Needed: the gripping sleeve in the height clamp of a cymbal stand, 10,000 a year. Datum: the clamp's top face, on the sliding tube's axis.

- The sliding tube is chromed steel, 19 mm outside. It must move by hand when the clamp is loose and not get scratched.
- The clamp's bore is 21.6 mm at 13 mm below the top, where the fixed tube ends, and 22.05 mm at the top. Its centre is 0.15 mm toward the screw. The top face is 30 mm across.
- A steel plate, 10 mm wide and 12 mm high, pushes inward with 1,250 N. Its face lies 10.4 mm from the axis.
- At 90 degrees to the screw, 4 mm below the top, a 3 mm pin reaches in to 9.8 mm from the axis. It is there to keep the sleeve from lifting out.
- Tight, the joint must hold 300 N downward.

The sleeve must flex, slide and spare the chrome, so it is moulded in PA6.

It is 21.3 mm outside at the foot and follows the clamp's taper, always 0.3 mm smaller than the bore. With the slit, that play lets it open round the tube when the screw is loose. Tight, it is gripped on two sides: 2 x 0.2 x 1,250 N holds about 500 N, with the friction still to be tested.

A lip, 28 mm across and 1.5 mm thick, passes the downward load to the clamp's top face.

The slit has a square step 6 mm below the clamp's top face. Above it the slit is 3.3 mm wide, and 3.5 mm at the top; below it 1.1 mm, and 1 mm at the foot. The slight taper lets the mould's blade draw out upward. The pin stands in the wide part with slight play. If the tube drags the sleeve up, the step meets the pin and stops the sleeve within a millimetre. That holds for the loose sleeve too: it can spread by its 0.3 mm play, which opens the slit by 0.9 mm, but below the step that makes only about 2 mm, against a 3 mm pin. A plain taper from 4.6 mm to 1 mm would not surely stop it: the bore widens upward, so the spread sleeve could climb about 8 mm, until the pin is almost out at the foot.

A flat at 10.4 mm gives the plate a face to press on and leaves 0.9 mm of nylon over the tube at the foot, and 0.8 mm just under the lip, where the bore is wider for draft.

The part in CadQuery (millimetres):

```python
"""Clamp bushing. Split sleeve with a flat for the pressure plate; z = 0 is the underside of its lip."""

from math import radians, tan
import cadquery as cq

UPPER_D = 19
LOWER_Z = 183
LOWER_LEN = 383
DRAFT = 1
CLAMP_Z = 555
CLAMP_H = 24
CLAMP_BORE, CLAMP_PLAY, LIP_D, LIP_T, LEAN = 21.6, 0.3, 28, 1.5, 0.14
SLIT, SLIT_STEP = (1, 1.1, 3.3, 3.5), -6  # widths at the foot, below and above the step, and at the top
PLATE_R = 10.4
PLATE_W = 10
PLATE_T = 2
CLAMP_TOP = CLAMP_Z + CLAMP_H
LOWER_TOP = LOWER_Z + LOWER_LEN
CLAMP_MOUTH = CLAMP_BORE + 2 * (CLAMP_TOP - LOWER_TOP) * tan(radians(DRAFT))


def mirrored(*points):
    """An outline from its right half."""
    return [*points, *[(-x, y) for x, y in points[::-1]]]


foot = LOWER_TOP - CLAMP_TOP
bushing = (
    cq.Workplane("XZ")
    .polyline([
        (UPPER_D / 2, foot),
        ((CLAMP_BORE - CLAMP_PLAY) / 2, foot),
        ((CLAMP_MOUTH - CLAMP_PLAY) / 2, 0),
        (LIP_D / 2, 0),
        (LIP_D / 2, LIP_T),
        (UPPER_D / 2 + LEAN, LIP_T),
    ])
    .close()
    .revolve(360, (0, 0, 0), (0, 1, 0))
)
# the slit's step meets the clamp's pin if the tube drags the sleeve up
slit = (
    cq.Workplane("XZ")
    .polyline(mirrored((SLIT[0] / 2, foot), (SLIT[1] / 2, SLIT_STEP), (SLIT[2] / 2, SLIT_STEP), (SLIT[3] / 2, LIP_T)))
    .close()
    .extrude(-LIP_D)
)
plate = cq.Workplane("XY", origin=(PLATE_R, 0, foot)).box(
    PLATE_T, PLATE_W, -foot, centered=(False, True, False)
)

result = bushing.cut(slit).cut(plate)
```
